A robot's battery lies in a sheet-steel tray above a rectangular opening in the hull's top. Two supports carry the tray across that opening. Design the support.

- The opening is 220 mm wide. The plate round it is 4 mm steel.
- The tray is flat underneath, 179 mm wide, and its middle lies 15 mm to one side of the opening's middle.
- The tray's underside must be 10 mm above the plate, to pass over a sill of that height.
- Upright bars limit the length to 269 mm.
- Battery: 9.5 kg. While it slides in, one support may carry all of it. Allow three times its weight for bumps.
- The place is dry, but the air is damp.
- Two per robot, 40 a year.

The sill fixes the height, so the simplest support is a bar exactly 10 mm thick. Flat bar of 20 × 10 mm can be had in S235 and needs only a saw cut. It welds to the plate below and the tray above, without a hole or a thread. Bare S235 would rust in the damp air, so the bars are painted black together with the plate and the tray, after welding.

For strength, take three times 9.5 kg in the middle of the 220 mm span: 280 N × 220 / 4 = 15 N·m. The bar's section modulus is 20 × 10² / 6 = 333 mm³, so the stress is 46 MPa. Less width would do for that, but 20 mm gives the tray a broad seat to weld to.

At 250 mm long it rests on 15 mm of plate at each end and stays clear of the uprights.

The model, in FreeCAD:

```python
"""Tray bar."""

import FreeCAD as App
import Part
from FreeCAD import Vector

TRAY_BAR = (20, 250, 10)


def make_tray_bar():
    w, h, t = TRAY_BAR
    return Part.makeBox(w, h, t, Vector(-w / 2, -h / 2, 0))


result = make_tray_bar()
Part.show(result)
```
